- Takes a motor's torque to the sprocket shaft of a rail carriage.
- Pinion: 19 teeth, module 1.25, 20 degrees, 30 mm from the sprocket shaft.
- Datum along the shaft: the inner face of a sprocket's hub, which the gear rests against. The pinion's teeth run from 1.5 mm before this face to 8.5 mm past it.
- Shaft: 10 mm, with a 3 x 3 mm key that the sprocket shares. Its 13 mm collar starts 8 mm past the datum and stops the gear's other face.
- Torque: 5.3 N m in normal running, 10.7 N m at the motor's current limit, both ways, below 7 rpm.
- Screw heads on the rail pass 20.3 mm from the shaft's axis.
- Greased, with some grinding dust.
- 300 a year.

The 30 mm centres and the pinion fix the pitch diameter: 60 - 23.75 = 36.25 mm, or 29 teeth. The tips then reach 19.4 mm from the axis and pass the rail's screw heads by 0.9 mm.

The face is 8 mm wide and ends 0.5 mm inside the pinion's, so every part of it stays in mesh. At the current limit the tooth force is 10.7 / 0.0181 = 590 N. With a form factor of 0.36 the root sees 590 / (8 x 1.25 x 0.36) = 164 MPa.

Dust wears slow gears more than load breaks them, so the gear is 16MnCr5, hobbed and then hardened. The teeth are thinned by 0.06 mm for backlash.

It is a plain disc without a hub of its own, as the shaft's collar and the sprocket's hub already hold it between them. The 10 mm bore has a broached keyway, 1.4 mm deep, and chamfers at both ends for assembly.

CAD program (CadQuery, mm):

```python
"""Drive gear."""

import math
import cadquery as cq

LEAD_IN = 0.4  # chamfer of seats and shaft ends
GEAR_MODULE = 1.25
GEAR_TEETH = 29
GEAR_W = 8
GEAR_BACKLASH = 0.06
SHAFT_D = 10
KEYS = {10: (3, 1.8, 1.4), 8: (2, 1.2, 1)}  # DIN 6885: width, depth in the shaft, depth in the hub


def gear_profile(module, teeth, backlash):
    """Involute teeth of 20 degrees with rounded roots; the first stands on +x."""
    pitch, pressure = module * teeth / 2, math.radians(20)
    base, tip, root = pitch * math.cos(pressure), pitch + module, pitch - 1.25 * module
    start = max(base, root + 0.4 * module)

    def involute(r):
        a = math.acos(min(base / r, 1))
        return math.tan(a) - a

    def half(r):
        return (math.pi * module / 2 - backlash) / (2 * pitch) + involute(pitch) - involute(r)

    def polar(r, a):
        return r * math.cos(a), r * math.sin(a)

    radii = [start + (tip - start) * (k / 4) ** 1.4 for k in range(5)]
    step = 2 * math.pi / teeth
    foot = min(half(start) + 0.3 * module / root, 0.46 * step)
    bend_r, bend_a = root + 0.25 * (start - root), 0.7 * half(start) + 0.3 * foot

    profile = cq.Workplane("XY").moveTo(*polar(root, -foot))
    for a in (k * step for k in range(teeth)):
        rising = [polar(r, a - half(r)) for r in radii]
        falling = [polar(r, a + half(r)) for r in reversed(radii)]
        profile = (
            profile.threePointArc(polar(bend_r, a - bend_a), rising[0])
            .spline(rising[1:], includeCurrent=True)
            .threePointArc(polar(tip, a), falling[0])
            .spline(falling[1:], includeCurrent=True)
            .threePointArc(polar(bend_r, a + bend_a), polar(root, a + foot))
            .threePointArc(polar(root, a + step / 2), polar(root, a + step - foot))
        )
    return profile.close()


def spur_gear(module, teeth, backlash, width, bore_d):
    key_width, _, deep = KEYS[bore_d]
    keyway = cq.Workplane("XY").box(bore_d / 2 + deep, key_width, width, centered=(False, True, False))
    return (
        gear_profile(module, teeth, backlash)
        .extrude(width)
        .faces(">Z")
        .workplane()
        .hole(bore_d)
        # the two rims of the bore, centred on the axis
        .edges(cq.selectors.BoxSelector((-1, -1, -1), (1, 1, width + 1)))
        .chamfer(LEAD_IN)
        .cut(keyway)
    )


DRIVE_GEAR = GEAR_MODULE, GEAR_TEETH, GEAR_BACKLASH, GEAR_W, SHAFT_D

result = spur_gear(*DRIVE_GEAR)
```
